A turntable's cable set is built on one plate, which closes a window of 240 × 140 mm at the rear of the iron base; six M6 threads surround the window at x = −131, 0 and 131, y = ±79 mm from its centre, seen from behind. The plate carries an M25 power socket at (40, −48), an M20 signal socket at (−50, −8) and an M16 × 1.5 cable gland at (−80, 20). A sealed electronics hood, 122 × 114 mm outside and 100 × 92 inside, sits centred at (−59, 13), with M5 screws 54 and 50 mm from its middle. Welded on later are four M3 bushes for the hood's circuit board, 40 and 33 mm from the same middle, and an M8 earth stud on each face of the plate at (−100, −57). An internal cable shelf hangs on two M6 screws at (15, −18) and (75, −18), and may be pulled with 100 N. The user's lines need an 80 × 44 mm opening at (62, 42), with M5 screws for its lid 50 mm either side. 200 a year.

The plate is 284 × 176 mm, which laps the window by 22 mm at the sides and 18 mm above and below, and takes in the six screws. It needs no folds, so it is a flat laser blank of S235, a steel to which studs can also be welded.

At 4 mm it holds threads of its own: five turns for the hood's and lid's M5 screws, four for the shelf's M6. So no loose nuts are needed behind them. The gland screws into the plate too.

Sockets that are held by nuts pass through plain holes, 25.5 and 20.5 mm. The six fixing holes are 6.6 mm, to take up the casting's tolerance.

Signal socket and gland open inside the hood's room, so their wires reach the electronics without crossing the power leads. The hood's screw threads lie outside that room, under its rim. The power socket sits below, on the other side of the hood's wall.

The model, in CadQuery:

```python
"""Connector plate. It comes out with the whole harness on it. The board stands on weld bushes, so that every hole under the hood has a seal."""

import cadquery as cq

CLEARANCE = {3: 3.4, 4: 4.5, 5: 5.5, 6: 6.6, 8: 9, 12: 13.5, 14: 15.5, 16: 17.5}
PANEL_SIZE = (284, 176)
PANEL_T = 4
PANEL_SCREWS = [(x, y) for x in (-131, 0, 131) for y in (-79, 79)]
POWER_PORT = (40, -48)
SIGNAL_PORT = (-50, -8)
SWITCH_PORT = (-80, 20)
POWER_THREAD = 25
GLAND_THREAD = 16
INLET_THREAD = 20
ENTRY_AT = (62, 42)
ENTRY_SIZE = (80, 44)
ENTRY_SCREW_X = 50
SHELF_X = 45
SHELF_SCREW = (30, 20)
BOARD_AT = (-59, 13)
HOOD_SCREW = (54, 50)
HOLDER_T = 4


def mirrored(x, y):
    return [(x, y), (-x, y), (-x, -y), (x, -y)]


def shifted(points, by):
    return [(x + by[0], y + by[1]) for x, y in points]


HOOD_HOLES = mirrored(*HOOD_SCREW)
ENTRY_HOLES = [(side * ENTRY_SCREW_X, 0) for side in (-1, 1)]
SHELF_SCREWS = [(SHELF_X + side * SHELF_SCREW[0], HOLDER_T / 2 - SHELF_SCREW[1]) for side in (-1, 1)]
PANEL_THREADS = {5: shifted(HOOD_HOLES, BOARD_AT) + shifted(ENTRY_HOLES, ENTRY_AT), 6: SHELF_SCREWS, GLAND_THREAD: [SWITCH_PORT]}


def rounded_plate(size, at=(0, 0)):
    return cq.Workplane("XY").center(*at).rect(*size).extrude(PANEL_T).edges("|Z").fillet(10)


plate = (
    rounded_plate(PANEL_SIZE)
    .cut(rounded_plate(ENTRY_SIZE, ENTRY_AT))
    .faces(">Z")
    .workplane(origin=(0, 0, PANEL_T))
    .tag("top")
)
for holes, d in ((PANEL_SCREWS, CLEARANCE[6]), ([POWER_PORT], POWER_THREAD + 0.5), ([SIGNAL_PORT], INLET_THREAD + 0.5)):
    plate = plate.workplaneFromTagged("top").pushPoints(holes).hole(d)
for d, holes in PANEL_THREADS.items():
    plate = plate.workplaneFromTagged("top").pushPoints(holes).hole(d)

result = plate
```
